Tail rotor pitch is set by a slider that moves 5 mm each way along a ground 8 mm shaft while turning with it at 6,000 rpm. This part is the slider's core. From its end nearest the rotor, a yoke with a 9.98 mm bore sits from 4 to 17.5 mm, and a ball bearing of 10 mm bore from 17.5 to 22.5 mm. The bearing's inner ring is 12.9 mm across. The control rod pushes with up to 240 N, 22 mm to one side of the shaft, yet the slider must never jam. Between rotor hub and tail case, 43 mm of shaft is free. It gets rain and little oil. 120 a year.

A push 22 mm off the shaft tries to cock the slider. With friction of 0.2 it would jam if shorter than 2 × 0.2 × 22 = 8.8 mm. The free shaft less the travel allows 33 mm, and I use 30.5 mm, which is over three times the limit.

Phosphor bronze runs well on ground steel with little oil and doesn't rust. The bore is 8.05 mm, so the play lets the sleeve tilt by only 0.05 / 30.5, about 0.1 degree.

The outside is 10.01 mm, a light press fit for both yoke and bearing. The last 8 mm are 12.4 mm across. That shoulder stops the bearing, touches only its inner ring, and carries the guiding length on past it.

Bore and outside are turned in one chucking, so that the bearing runs true to the shaft.

The part in CadQuery (millimetres):

```python
"""Slider sleeve."""

import cadquery as cq

B6800 = (10, 19, 5)
TAIL_SHAFT_D = 8
YOKE_T, YOKE_BOSS, SLEEVE_NOSE, SLEEVE_TAIL = 7, 6.5, 4, 8  # the sleeve runs on past the yoke and the bearing, so that it doesn't cock

SLEEVE_L = SLEEVE_NOSE + YOKE_T + YOKE_BOSS + B6800[2]
LENGTH = SLEEVE_L + SLEEVE_TAIL
BORE_R = TAIL_SHAFT_D / 2 + 0.025
SLEEVE_R = B6800[0] / 2 + 0.005
CHAMFER = 0.3

sleeve = (
    cq.Workplane("XZ")
    .polyline([
        (BORE_R, 0),
        (SLEEVE_R - CHAMFER, 0),
        (SLEEVE_R, CHAMFER),
        (SLEEVE_R, SLEEVE_L),
        (6.2, SLEEVE_L),
        (6.2, LENGTH),
        (BORE_R + CHAMFER, LENGTH),
        (BORE_R, LENGTH - CHAMFER),
    ])
    .close()
    .revolve(360, (0, 0), (0, 1))
)

result = sleeve
```
